Needed: 150,000 a year of the pivot on which a door closer's forearm swings at the frame. It stands in a steel channel whose two flanges, each 1.9 mm thick, are 14.4 mm apart. From the lower flange's inner face as datum, the upper flange lies from 14.4 to 16.3 mm and has an 11.3 mm hole; the lower one has a 6.6 mm hole for an M6 × 10 screw from below. Between them turns a plastic bush with an 11.3 mm bore. The forearm pushes sideways with up to 830 N. Fitters must be able to take the pivot out and move it to another hole, with only one side reachable by a screwdriver and the other by a key.

Dropped in from above and drawn down by the screw, the pin stands on the lower flange and is steadied by the upper hole, so both flanges share the side load.

It is cold-headed in C10C, tapped and zinc-plated. The shank is 11 mm, which leaves 0.3 mm in bush and hole. The 15 mm head starts at 16.7 mm, 0.4 mm above the upper flange. Tightening the screw therefore clamps the pin to the lower flange and never squeezes the channel onto the bush.

A 4 mm hexagon socket, 2.5 mm deep, lets a key hold the pin while the screw is driven; it is formed with the head. The M6 thread is 10 mm deep and its drilled hole 12.5 mm plus the point. That leaves 1.7 mm of steel under the socket.

The model, in CadQuery:

```python
"""Shoe pin."""

from math import cos, radians, tan
import cadquery as cq

POINT = tan(radians(31))  # a 118 degree drill's point, as a share of its radius
SCREW_TAP = 10
SCREW_CORE = 12.5
PIN_D = 11
END_PLAY = 0.4
PIN_HEAD_D = 15
PIN_HEAD_H = 1.5
BUSH_FLANGE = 1
BARB_H = 0.8
BARB_PLAY = 0.2
CLIP_W = 12
BUSH_L = CLIP_W + BARB_PLAY + BARB_H
PIN_L = BUSH_FLANGE + BUSH_L + END_PLAY
TRUSS_THREAD = 6
TRUSS_PITCH = 1
PIN_KEY, PIN_KEY_DEPTH = 4, 2.5  # an ISO 2936 key holds the shoe pin while its screw is driven
SHOE_T = 1.9


def tapped(d, pitch):
    """A blind tapped hole for a short screw."""
    core_r = (d - pitch) / 2
    return (
        cq.Workplane("XZ")
        .polyline([
            (0, 0),
            (d / 2, 0),
            (d / 2, SCREW_TAP),
            (core_r, SCREW_TAP),
            (core_r, SCREW_CORE),
            (0, SCREW_CORE + core_r * POINT),
        ])
        .close()
        .revolve(360, (0, 0, 0), (0, 1, 0))
    )


under_head = PIN_L + SHOE_T + END_PLAY
head = (
    cq.Workplane("XY", origin=(0, 0, under_head))
    .circle(PIN_HEAD_D / 2)
    .extrude(PIN_HEAD_H)
    .faces(">Z")
    .edges()
    .fillet(0.5)
)
key = (
    cq.Workplane("XY", origin=(0, 0, under_head + PIN_HEAD_H))
    .polygon(6, PIN_KEY / cos(radians(30)))
    .extrude(-PIN_KEY_DEPTH)
)
pin = (
    cq.Workplane("XY")
    .circle(PIN_D / 2)
    .extrude(under_head)
    .union(head)
    .cut(tapped(TRUSS_THREAD, TRUSS_PITCH))
    .cut(key)
)

result = pin
```
